A heavy push rod in a robot arm swings in a fork at each end, and each joint needs a pin that carries up to 84 kN across it, so 800 pins a year. Measured inward from the fork's outer face, the first ear is 42 mm thick with a 60 mm bore and four M6 threads on a 96 mm circle round it, a lip seal for a 60 mm shaft runs from 50 to 57 mm, and two tapered bearings of 50 mm bore fill 67 to 107 mm. The first bearing may be touched only inside Ø57 for the last 4 mm, and beyond the pair a sleeve with a 50 mm bore fills the far ear from 128 to 170 mm, has its floor at 147 mm, and must be drawn up against the bearings by an M16 screw through that floor.

The pin must slide in from one side, clamp two bearings and carry 84 kN. It is turned from 42CrMo4 and stepped down from the head.

A Ø59.96 length fills the first ear and carries on as the seal's running surface to 60.4 mm. It then tapers to a Ø57 nose, which bears on the first bearing without touching its cage. From 67 mm the pin is Ø50, for the bearings and the sleeve.

It ends at 145 mm, 2 mm short of the sleeve's floor. The M16 screw in its end therefore pulls the sleeve onto the bearings and not onto the pin.

Between the ears' middles, each bearing takes 42 kN at up to 56 mm from its support. That is at most 2,350 N·m, or about 190 MPa in the solid Ø50 section.

A Ø120 flange, 6 mm thick, stops the pin at the fork's face. Screws through its four 6.6 mm holes keep the pin from turning or creeping out.

The model, in FreeCAD:

```python
"""Fork pin. Z = 0 is the fork's outer face, and the pin runs inward from it toward -Z.
FORK_OUT, DRIVE_EYE_IN, FORK_CONE and FORK_CONE_END are counted outward, from a plane 175 inside that face."""

import math
import FreeCAD as App
import Part
from FreeCAD import Vector

CUP_GRIP = 0.04  # off the seat of each bearing cup, about P7
PITCH = {3: 0.5, 4: 0.7, 5: 0.8, 6: 1, 8: 1.25, 10: 1.5, 12: 1.75, 16: 2, 20: 2.5, 24: 3}
TAP_DRILL = {3: 2.5, 4: 3.3, 5: 4.2, 6: 5, 8: 6.8, 10: 8.5, 12: 10.2, 16: 14, 20: 17.5, 24: 21}
CLEAR = {3: 3.4, 4: 4.5, 5: 5.5, 6: 6.6, 8: 9, 10: 11, 12: 13.5, 16: 17.5, 20: 22}
TAPERS = {"Rod": (35, 62, 18, 14), "Fork": (50, 80, 20, 15.5), "Wrist": (60, 95, 23, 17.5), "Elbow": (80, 125, 29, 22)}
NOSES = {"Rod": (41, 4), "Fork": (57, 4), "Wrist": (67, 4), "Elbow": (89, 6)}
FORK_OUT = 175
FORK_PCD = 96
DRIVE_EYE_IN = 53
DRIVE_EYE_W = 64
DRIVE_SEAT = ((80 - CUP_GRIP, 49), (72, 62), (64, 64))


def round_about(pcd, angles, z=0.0):
    """Places on a bolt circle, at the given angles, or so many evenly spaced and half a step off the axes."""
    if isinstance(angles, int):
        angles = [(k + 0.5) * 360 / angles for k in range(angles)]
    return [App.Placement(Vector(0, 0, 0), App.Rotation(Vector(0, 0, 1), a))
            * App.Placement(Vector(pcd / 2, 0, z), App.Rotation()) for a in angles]


def half_section(*corners):
    """The sketch of a round piece: corners (radius, z)."""
    points = [Vector(r, 0, z) for r, z in corners]
    return Part.Face(Part.makePolygon(points + points[:1]))


def turned(*corners):
    solid = half_section(*corners).revolve(Vector(0, 0, 0), Vector(0, 0, 1), 360)
    if solid.Volume < 0:
        solid.reverse()
    return solid


def tapped(size, depth):
    """A blind tapped hole under a place; the drill runs three pitches further."""
    r, floor = TAP_DRILL[size] / 2, depth + 3 * PITCH[size]
    return turned((0, 0), (size / 2, 0), (size / 2, -depth), (r, -depth), (r, -floor), (0, -floor - r * math.tan(math.radians(20))))


def drilled(d, depth):
    return Part.makeCylinder(d / 2, depth, Vector(0, 0, -depth))


def cut(piece, tool, places):
    """Takes the tool out of the piece at each place."""
    return piece.cut([tool.transformed(place.toMatrix()) for place in places])


def lathe_work(outside):
    """A round piece from its outside, listed with z rising."""
    return turned(*outside, (0, outside[-1][1]), (0, outside[0][1]))


def nose(size, r, z, way=1):
    """Corners, z rising, from a seal's land of radius r down a lead-in of 30 degrees to the face at z that bears on a cone's small end."""
    d, long = NOSES[size]
    return [(r, round(z - way * (long + (r - d / 2) / math.tan(math.radians(30))), 1)), (d / 2, z - way * long), (d / 2, z)][::way]


FORK_CONE = DRIVE_EYE_IN + DRIVE_EYE_W - DRIVE_SEAT[0][1]
FORK_CONE_END = FORK_CONE + 2 * TAPERS["Fork"][2]
FORK_PIN = [(24, -145), (25, -144), (25, FORK_CONE_END - FORK_OUT), *nose("Fork", 29.98, FORK_CONE_END - FORK_OUT, -1), (29.98, 0), (60, 0), (60, 5), (59, 6)]

part = lathe_work(FORK_PIN)
part = cut(part, tapped(16, 32), [App.Placement(Vector(0, 0, FORK_PIN[0][1]), App.Rotation(Vector(1, 0, 0), 180))])
part = cut(part, drilled(CLEAR[6], 6), round_about(FORK_PCD, 4, 6))

result = part
Part.show(result)
```
